- Two of these stand at the rear corners of a dryer's welded frame, left and right; 80 a year.
- Heights are in mm from the floor plate's top. The bed plate's underside is at 720.
- 30 mm rails meet the post at 15, 418 and 705 (centres) from the front, and at 15 and 705 from the side.
- Rear panels are held on the post's rear face by M6 screws at 55, 545, 620 and 675. They come off for service.
- The electrics tray hangs between the posts, on M6 screws into their inner faces at 340 and 575.
- Room across: 34.5 mm between the tray's wall and the cabinet's side panel.
- Load: a 250 N push at the top of the machine, shared by four posts, so 62.5 N sideways at the bed.
- Indoors, in a cleanroom at 22 °C.

A post here needs flat faces for panels and rails and has to resist sway, because no diagonals brace the frame. Square tube does both. I take 30 × 30 × 2 mm in S235, sawn to 720 mm, which fits the 34.5 mm gap and leaves room for the heads of thread inserts.

With both ends welded, the largest moment is 62.5 N × 360 mm = 22.5 N·m. Even on a section weakened by a hole, about 1400 mm³, that is 16 MPa. Strength is no issue.

A 2 mm wall would give an M6 screw only two turns of thread, and nobody can hold a nut inside a closed tube. The holes are therefore 9 mm, for blind rivet nuts. Four are in the rear wall for the panels.

The tray's two heights are drilled in both side walls. One post then serves either corner, at the price of two unused holes in each. All eight are drilled in a jig, which suits 80 posts a year.

The part in OpenSCAD (millimetres):

```openscad
// Rear post.

$fn = 96;

SERVICE_SCREW_Z = [160, 650];
MAINS_SCREW_Z = [725, 780];
TRAY_SCREW_Z = [445, 680];
FLOOR_Z = 100;
BOX = 30;
BOX_WALL = 2;
BOX_R = 4;
FRAME_PLATE = 5;
RIVET_HOLE = 9;
FLOOR_TOP = FLOOR_Z + FRAME_PLATE;
BED_TOP = 830;
BED_Z = BED_TOP - FRAME_PLATE;
POST_L = BED_Z - FLOOR_TOP;
eps = 0.01;

// rotations that turn +z towards each wall
RIGHT = [0, 90, 0];
LEFT = [0, -90, 0];
BACK = [-90, 0, 0];

module rounded_square(size, r) {
    offset(r = r)
        square(size - 2 * r, center = true);
}

// hole through one wall, from the axis of the tube outwards
module bore(d, z, way) {
    translate([0, 0, z])
        rotate(way)
            cylinder(d = d, h = BOX);
}

difference() {
    linear_extrude(height = POST_L)
        rounded_square(BOX, BOX_R);

    translate([0, 0, -eps])
        linear_extrude(height = POST_L + 2 * eps)
            rounded_square(BOX - 2 * BOX_WALL, BOX_R - BOX_WALL);

    for (z = concat(SERVICE_SCREW_Z, MAINS_SCREW_Z))
        bore(RIVET_HOLE, z - FLOOR_TOP, BACK);

    // both walls: one post serves either side
    for (z = TRAY_SCREW_Z, way = [LEFT, RIGHT])
        bore(RIVET_HOLE, z - FLOOR_TOP, way);
}
```
